If the drive of an electric cylinder overruns slowly at the retracted end, this part must catch the ball nut before metal meets metal. It sits in a 25 mm recess, 2 mm deep, in the bearing holder's front face, where a groove 26 mm across and 1.2 mm wide runs round the floor. In normal work the nut stops 2.5 mm from that face, and it should touch after 1 mm more. The nut's flat end reaches out to 21.2 mm in diameter. A 12 mm collar turns in the middle, its end flush with the holder's front face, and must stay free. The worst steady force is 950 N: the motor's peak plus a 15 kg load. There is grease around it. One goes into each of 3,000 cylinders a year.

TPU is tough, stands grease and can be moulded with its own fastening, so no glue or screw is needed. The ring is 25 mm across and 3.5 mm thick: 2 mm fills the recess and 1.5 mm stands out, which gives the nut its 1 mm of free overtravel.

At the foot a bead 1 mm wide stands out 0.4 mm and snaps into the groove. Its leading edge has a 0.3 mm chamfer to help it in.

The 14.5 mm hole clears the turning collar by 1.25 mm all round. The nut then meets a ring from 14.5 to 21.2 mm, about 188 mm², and 950 N presses it with 5 MPa. How far it squeezes at that load is to be tested: it must stay below 1.5 mm, where the nut would reach the collar.

The part in build123d (millimetres):

```python
"""Rear bumper. Its foot is at z = 0, on the floor of the recess 2 mm behind the holder's front face; Z points toward the nut."""

from build123d import *

LEAD_IN = 0.3
BUMPER_T = 3.5
BEAD_W = 1
BEAD_H = 0.4
REAR_BUMPER_D = 25
REAR_BUMPER_BORE = 14.5


def ring(d, bore, length, z=0):
    with BuildPart() as piece:
        with BuildSketch(Plane.XY.offset(z)):
            Circle(d / 2)
            Circle(bore / 2, mode=Mode.SUBTRACT)
        extrude(amount=length)
    return piece.part


d = REAR_BUMPER_D
bore = REAR_BUMPER_BORE

with BuildPart() as piece:
    add(ring(d + 2 * BEAD_H, bore, BEAD_W))
    chamfer(piece.faces().sort_by(Axis.Z)[0].outer_wire().edges(), LEAD_IN)
    add(ring(d, bore, BUMPER_T))

result = piece.part
```
